Three busbar bolts, all at phase potential, join a traction power module at the end that this cover closes. Measure in mm from the middle of the cooler face: x across, y along, z up.

- Yearly need: 20,000.
- M8 bolts at x=0 and ±22.5, y=62, 12 N m. Busbars at z=40, bolt tips to z=26, nuts 13 x 6.8.
- One conductor, 1.5 thick, 62.5 wide up to z=35.5, at y=52 to 53.5. Above, three 17.5 mm tabs arrive straight, then fold outward over the nuts.
- Busbars push or pull with 100 N.
- Case rim ends at y=52, top z=27.5; then 67 wide to y=69.5, top z=25.5 beyond y=56.7.
- Under the bolts: nests Ø12.1 to z=22.5; the outer two have sockets Ø4.4 to z=18.
- Lid edge: y=49.4, underside z=27.5, unsupported over 65. Its ears begin at x=±42.3.
- Ø12 washers drop past (±43, 63.5).
- Dusty cabinet, 1,800 V.

Busbar forces and bolt torque must end in the case, not in the conductor's joints inside the module. The cover is injection moulded in PPS-GF40, in a grade with added mineral and a tracking index of 600 for the dusty cabinet. Its block is cored from below, leaving a 2.5 mm roof.

- **Pull:** the conductor's shoulders are bedded in epoxy under the two strips of roof between the slots, each about 3.3 mm wide: shared evenly, 100 / (2 x 3.3 x 1.5) = 10 MPa.
- **Push:** the pockets' floors, at z=31.7, hold the nuts up to the tabs' undersides: 31.7 + 6.8 = 40 - 1.5 = 38.5. Each nut stands 0.5 mm above its pocket, and the tabs are folded until they lie on the nuts after springing back, so that the nuts carry the load into their seats. Even a gap of 0.2 mm would be too wide: 100 N bends one tab by only about 0.1 mm, so the push would go down the conductor, and only the shoulders' epoxy, pulled at 10 MPa, would keep it off the joints.
- **Torque:** hexagonal pockets hold the nuts. Two 4 mm pegs, 45 mm apart, are glued into the case's sockets. Each takes 12 / 0.045 = 267 N, or 267 / 12.6 = 21 MPa in shear.
- **Bolt tips:** closed cups give them room to z=24, 2 mm more than asked.
- **Lid:** a ledge 64.4 mm wide fits between the shelves and reaches 3 mm past the cover's edge to carry it.

CAD program (build123d, mm):

```python
"""AC cover."""

from math import radians, tan
from build123d import *

BASE_L = 140
DRAFT, WALL, GAP, EDGE_R = 1, 2.5, 0.3, 1
CASE_W, CASE_FRONT, CASE_BACK, NOTCH_R = 97, -56.7, 54.5, 5.5
RIB_T = 1.5
RIB_PITCH = 4
RIB_Z = 12
RIBS = 3
DECK_Z, BLOCK_Z = 30, 38
DECK_FRONT = -57  # so that a fixing bolt goes straight down with its washer on
SKIRT_Z = RIB_Z + RIBS * RIB_PITCH
RIM_Z = DECK_Z - WALL
CEILING_Z = BLOCK_Z - WALL
OPENING_W = 65  # between the shelves that carry the posts
LEDGE = 3  # of each cover, under the lid's edge
BLOCK_W, BLOCK_END, BLOCK_R, BLOCK_HEEL = 72, 72, 0.5, 12  # heel: from the bolts to the face behind the tabs' fold
LID_BACK = 50
WING_X = 42
AC_SHARE = [(WING_X, LID_BACK), (WING_X, BASE_L)]
LOWER = -26.5  # from the upper switch to the lower one
CHIP = 9.5
CHIP_X = 17.75
BAR_T = 1.5
BAR_R = 1.5
TAB_Z = 40
TAB_L = 20
TAB_PITCH = 22.5
OUTER_ROW = 62
LEG_X = CHIP_X + CHIP / 2
LEG_ROOT = BAR_R + 1
CORNER_R = 0.8
AC_PLATE_Z, DC_PLATE_Z = 12, 15
NUT_AF = 13
NUT_Z = 31.7  # a nut 6.8 high then reaches the tab's underside, and carries the busbar's push
NUT_PLAY = 0.25
SEAT_Z, CUP_Z, CUP_D, CUP_BORE = 29.5, 22.5, 11.5, 8.8  # under each nut; a bolt may reach 16 below the tab's face
SLOT_Y, SLOT_W = -TAB_L / 2 - 0.3, BAR_T + 0.6  # where a tab comes up through its block, from the bolt
TAB_PLAY = 0.5  # at each outer edge of a terminal
DC = {"tabs": (-TAB_PITCH, TAB_PITCH), "tab_w": 18, "end": 45}
PLUS = {**DC, "row": -OUTER_ROW, "way": -1, "plate": DC_PLATE_Z, "sides": (-18, LEG_X - LEG_ROOT),
        "leg": LEG_X, "toe": 1, "feet": (-29, -15, 17, 37)}  # the cover uses only tabs and tab_w, from AC below
AC = {**PLUS, "tabs": (-TAB_PITCH, 0, TAB_PITCH), "tab_w": 17.5, "end": 49, "plate": AC_PLATE_Z, "sides": (-20.5, 20.5),
      "leg": -LEG_X - LOWER, "toe": -1, "feet": (-37, -17, 17, 37)}
SCREW_GRID = (2 * TAB_PITCH, 2 * OUTER_ROW)
PEG_D = 4
PEG_L = 4
UP, AHEAD = (Align.CENTER, Align.CENTER, Align.MIN), (Align.CENTER, Align.MIN)


def level(z):
    return Plane.XY.offset(z)


def outline(inset=0, end=BASE_L / 2, shoulder=CASE_FRONT):
    """Plan of the housing. The notches for the fixing bolts have draft toward the sides."""
    x, front, back = CASE_W / 2 - inset, shoulder + inset, CASE_BACK - inset
    lean = x * tan(radians(DRAFT))
    with BuildSketch() as plan:
        Polygon((x, front), (x, back), (0, back + lean), (-x, back), (-x, front), (0, front - lean), align=None)
        Rectangle(BLOCK_W - 2 * inset, 2 * (end - inset))
        corners = plan.vertices().sort_by_distance((0, 0, 0))
        fillet(corners[:4], NOTCH_R + inset)
        fillet([plan.vertices().sort_by_distance(c)[0] for c in corners[4:]], EDGE_R)
    return plan.sketch


def stud(d, height, way=1):
    """Cone sizes of a drafted round that widens upward from d (way -1: narrows)."""
    return d / 2, d / 2 + way * height * tan(radians(DRAFT)), height


def pocket(plan, top, depth):
    """Room sunk from above, with draft."""
    with BuildPart() as room:
        extrude(plan, amount=depth, taper=DRAFT)
        mirror(about=level(top / 2), mode=Mode.REPLACE)
    return room.part


def share(half):
    with BuildPart() as zone:
        with BuildSketch():
            Polygon(*half, *[(-x, y) for x, y in reversed(half)], align=None)
        extrude(amount=TAB_Z)
        draft(zone.faces().filter_by(Plane.XY, reverse=True), level(SKIRT_Z), DRAFT)
    return zone.part


def deck(blocks=()):
    """The skirted top of the module, with hollow terminal blocks: (place of the bolt row, length, terminal)."""
    room_w = BLOCK_W - 2 * (WALL + GAP)
    with BuildPart() as top:
        with BuildSketch(level(SKIRT_Z)):
            add(outline(0, BLOCK_END, DECK_FRONT))
        extrude(amount=DECK_Z - SKIRT_Z, taper=DRAFT)
        for row, length, _ in blocks:
            with BuildSketch(level(SKIRT_Z)), Locations(row), Locations((0, -BLOCK_HEEL)):
                RectangleRounded(BLOCK_W, length, EDGE_R, align=AHEAD)
            extrude(amount=BLOCK_Z - SKIRT_Z, taper=DRAFT)
        if blocks:
            fillet(top.edges().group_by(Axis.Z)[-1], BLOCK_R)
        with BuildSketch(level(SKIRT_Z)):
            add(outline(WALL - GAP, BLOCK_END))
        extrude(amount=RIM_Z - SKIRT_Z, taper=DRAFT, mode=Mode.SUBTRACT)
        for row, length, bar in blocks:
            bolts = [row * Pos(x, 0) for x in bar["tabs"]]
            for roof in (SEAT_Z, CEILING_Z):  # cored from below, round a ribbed seat for each nut
                with BuildSketch(level(RIM_Z)):
                    with Locations(row), Locations((0, SLOT_Y)):
                        Rectangle(room_w, length - BLOCK_HEEL - SLOT_Y - WALL - GAP, align=AHEAD)
                    if roof == CEILING_Z:
                        with Locations(*bolts):
                            RegularPolygon(NUT_AF / 2 + WALL, 6, major_radius=False, mode=Mode.SUBTRACT)
                        with Locations(row):
                            Rectangle(BLOCK_W, RIB_T, mode=Mode.SUBTRACT)
                extrude(amount=roof - RIM_Z, taper=DRAFT, mode=Mode.SUBTRACT)
            with BuildSketch(level(RIM_Z)):  # slots for the tabs
                with Locations(*bolts), Locations((0, SLOT_Y)):
                    Rectangle(bar["tab_w"] + 2 * EDGE_R, SLOT_W, align=AHEAD)
                Rectangle(2 * (TAB_PITCH + TAB_PLAY) + bar["tab_w"], BASE_L, mode=Mode.INTERSECT)
            extrude(amount=BLOCK_Z - RIM_Z, taper=DRAFT, mode=Mode.SUBTRACT)
            rims = top.edges().group_by(Axis.Z)[-1]  # each tab is folded over a rounded edge
            fillet([rims.sort_by_distance((at * Pos(0, SLOT_Y + SLOT_W, BLOCK_Z)).position)[0] for at in bolts], EDGE_R)
            with BuildSketch(mode=Mode.PRIVATE) as hexagons, Locations(*bolts):  # keep the nuts from turning
                RegularPolygon(NUT_AF / 2 + NUT_PLAY, 6, major_radius=False)
                fillet(hexagons.vertices(), CORNER_R)
            add(pocket(hexagons.sketch, BLOCK_Z, BLOCK_Z - NUT_Z), mode=Mode.SUBTRACT)
            with Locations((0, 0, CUP_Z)), Locations(*bolts):  # closed cups for the bolts' tips
                Cone(*stud(CUP_D, SEAT_Z - CUP_Z), align=UP)
                with Locations((0, 0, RIB_T)):
                    Cone(*stud(CUP_BORE, NUT_Z - CUP_Z - RIB_T), align=UP, mode=Mode.SUBTRACT)
            if abs(row.position.Y) == OUTER_ROW:  # pegs pass the bolts' torque to the case
                with Locations(row * Pos(0, 0, CUP_Z - PEG_L)), GridLocations(SCREW_GRID[0], 0, 2, 1):
                    Cone(*stud(PEG_D, PEG_L), align=UP)
    return top.part


def ledge(seam, way):
    """Reaches from a cover's wall under the lid, between the shelves."""
    with BuildPart() as lap:
        with Locations((0, seam + way * (LEDGE - RIB_T) / 2, RIM_Z - RIB_T)):
            Box(OPENING_W - 2 * GAP, LEDGE + RIB_T, RIB_T, align=UP)
    return lap.part


with BuildPart() as cover:
    add(deck([(Pos(0, OUTER_ROW), BLOCK_END - LID_BACK, AC)]))
    add(share(AC_SHARE), mode=Mode.INTERSECT)
    add(ledge(LID_BACK, -1))

result = cover.part
```
